Hand lever of a cabinet door latch: pressed flat it pushes a tongue out, lifted it draws the tongue back. Positions, lever shut, are (towards the catch, out from the door) in mm from the near end of its base.

- Base: cheeks 16.6 apart, from 0 to 46 along; front 21 out. Its 3 mm pivot pin, fixed, is at (10.5, 17.5). A stop at 0 to 3 along meets the lever's back 15.5 out.
- Tongue: its 9 mm wide tail hangs on a 3 mm pin at (18.5, 7), which must be fixed in the lever. Around that pin, the tongue's body keeps clear to a radius of 15.2 in the middle 9 mm and 18.3 beside it.
- Swing: 47° outwards, where the tongue meets its stop in the base and so stops the lever.
- Fingers pull with up to 40 N at the free end, which has no limit on length. The tongue pin carries 80 N, and more where that pull is levered up against the open stop.
- Bare hands, isopropanol wipes, 400 a year.

A grip, a crank arm and a fork in one small piece call for investment casting. Brass casts cleanly and takes chrome, which suits hands and wipes.

The lever is 82.5 mm long, with its tip 63.5 mm from the pivot against a crank arm of 13.2 mm: nearly five to one. It is 16 mm wide between the cheeks and narrows to 10.5 mm at the grip. Beside the pivot boss, a 40 N pull gives 40 x 60.5 / (16 x 5.5² / 6) = 30 MPa, so 5.5 mm of thickness is plenty. At the open stop the tongue holds back 12.8 mm from the pivot, so the same pull puts 40 x 63.5 / 12.8 = 198 N on its pin. The two prongs, 3.2 mm thick each, bear that at 198 / (2 x 3 x 3.2) = 10 MPa. At the tip a lip stands 3 mm towards the door, for fingers to hook behind, with 12.5 mm left for them. Square edges would be hard on bare fingers and gather chrome, so the lever's edges are rounded by 0.5 mm from the tip, lip included, as far as the base; the rounds run out over the first 3 mm between the cheeks.

The crank end is a fork with a 9.6 mm gap for the 9 mm tail. A 2.2 mm web closes the front as far as 23 mm along; the prongs run on to 29.5 mm. Both ends stay inside the tongue's clearance radii. The pivot bore is reamed to 3.1 mm to turn, the tongue pin's to 2.97 mm to grip.

The part in OpenSCAD (millimetres):

```openscad
// Latch lever, shut. x runs towards the catch from the near end of the base;
// y = 0 is the door's face, and outwards is negative y.

$fn = 96;

LATCH_H = 21;
CAST_R = 0.5;
LEVER_W = 16;
LEVER_T = 5.5;
GRIP_W = 10.5;
LEVER_TIP = -53;
LEVER_END = 29.5;
FLARE_X = [-22, -16];
GRIP_R = 0.5;  // for bare fingers
RUNOUT_X = [0, 3];  // between the base's cheeks, where these rounds run out
FORK_W = 9.6;
FORK_X = 14.6;
FORK_R = 1;
NOTCH_X = 23;
WEB_T = 2.2;
PIVOT = [10.5, -17.5];
KNEE = [18.5, -7];
PIN_TIGHT = 2.97;
PIN_LOOSE = 3.1;
BOSS_R = 3;
LEVER_BORES = [[PIVOT, PIN_LOOSE], [KNEE, PIN_TIGHT]];

back = LEVER_T - LATCH_H;
eps = 0.1;

// The arc that rounds corner p, between a and b, of a counterclockwise outline.
function rounded(a, p, b, r, steps = 24) =
    let (u = (a - p) / norm(a - p),
         v = (b - p) / norm(b - p),
         half = acos(u * v) / 2,
         c = p + (u + v) / norm(u + v) * r / sin(half),
         s = p + u * r / tan(half) - c,
         start = atan2(s[1], s[0]),
         sweep = 180 - 2 * half)
    [for (i = [0 : steps]) c + r * [cos(start + sweep * i / steps), sin(start + sweep * i / steps)]];

module side() {
    heel = [LEVER_END, back];
    boss_front = [KNEE[0] + BOSS_R / 2, KNEE[1] + BOSS_R];
    boss_rear = [KNEE[0] - BOSS_R / 2, KNEE[1] + BOSS_R];
    neck = [PIVOT[0] - BOSS_R, back];
    ramp = [LEVER_TIP + 7, back];
    lip = [LEVER_TIP + 3, back + 3];
    tip = [LEVER_TIP, back + 3];
    toe = [LEVER_TIP, -LATCH_H];
    polygon(concat(
        rounded(tip, toe, [LEVER_END, -LATCH_H], GRIP_R),
        [[LEVER_END, -LATCH_H], heel],
        rounded(heel, boss_front, boss_rear, BOSS_R),
        rounded(boss_front, boss_rear, neck, BOSS_R),
        [neck, ramp],
        rounded(ramp, lip, tip, 1.2),
        rounded(lip, tip, toe, 1.2)
    ));
}

// The crank end, seen from the front.
module plan() {
    difference() {
        translate([RUNOUT_X[1], -LEVER_W / 2])
            square([LEVER_END - RUNOUT_X[1], LEVER_W]);
        translate([NOTCH_X, -FORK_W / 2])
            offset(r = CAST_R) offset(delta = -CAST_R)
                square([LEVER_END + 1 - NOTCH_X, FORK_W]);
    }
}

// A block of the die's core between two x and two y, with rounded corners and edges.
module core_block(xs, ys) {
    hull()
        for (x = [xs[0] + FORK_R, xs[1] - FORK_R], y = [ys[0] + FORK_R, ys[1] - FORK_R])
            translate([x, y, 0])
                rotate_extrude()
                    hull() {
                        translate([0, -FORK_W / 2])
                            square([FORK_R - CAST_R, FORK_W]);
                        for (z = [-1, 1])
                            translate([FORK_R - CAST_R, z * (FORK_W / 2 - CAST_R)])
                                circle(CAST_R);
                    }
}

// What the wax die's core leaves open between the prongs, with rounded corners.
module cast_recess() {
    step = KNEE[1] - BOSS_R - 0.5;
    core_block([FORK_X, LEVER_END + 2], [WEB_T - LATCH_H, 0]);
    core_block([0, LEVER_END + 2], [step, 0]);

    // inner corner of the step
    translate([FORK_X - FORK_R, step - FORK_R, 0])
        rotate_extrude(angle = 90)
            hull() {
                translate([FORK_R + CAST_R, -FORK_W / 2])
                    square([FORK_R + CAST_R, FORK_W]);
                for (z = [-1, 1])
                    translate([FORK_R + CAST_R, z * (FORK_W / 2 - CAST_R)])
                        circle(CAST_R);
            }
}

// Layers of the lever between two x, whose hull has edges rounded by r.
module bar(xs, width, r = GRIP_R) {
    for (a = [0 : 15 : 90])
        linear_extrude(width - 2 * r * (1 - sin(a)), center = true)
            intersection() {
                offset(delta = -r * (1 - cos(a))) side();
                translate([xs[0], -LATCH_H])
                    square([xs[1] - xs[0] + eps, LATCH_H]);
            }
}

// All that fingers reach, from the tip to the base.
module handle() {
    ramp_x = LEVER_TIP + 7;
    hull() bar([LEVER_TIP, ramp_x], GRIP_W);
    hull() bar([ramp_x, FLARE_X[0]], GRIP_W);
    hull() {
        bar([FLARE_X[0], FLARE_X[0]], GRIP_W);
        bar([FLARE_X[1], RUNOUT_X[0]], LEVER_W);
    }
    hull() {
        bar([RUNOUT_X[0], RUNOUT_X[0]], LEVER_W);
        bar([RUNOUT_X[1], RUNOUT_X[1]], LEVER_W, 0);
    }
}

module lever_casting() {
    difference() {
        union() {
            handle();
            intersection() {
                linear_extrude(LEVER_W, center = true) side();
                rotate([90, 0, 0]) linear_extrude(LATCH_H + eps) plan();
            }
        }
        cast_recess();
    }
}

difference() {
    lever_casting();
    for (bore = LEVER_BORES)
        translate(bore[0])
            cylinder(d = bore[1], h = LEVER_W + 2 * eps, center = true);
}
```
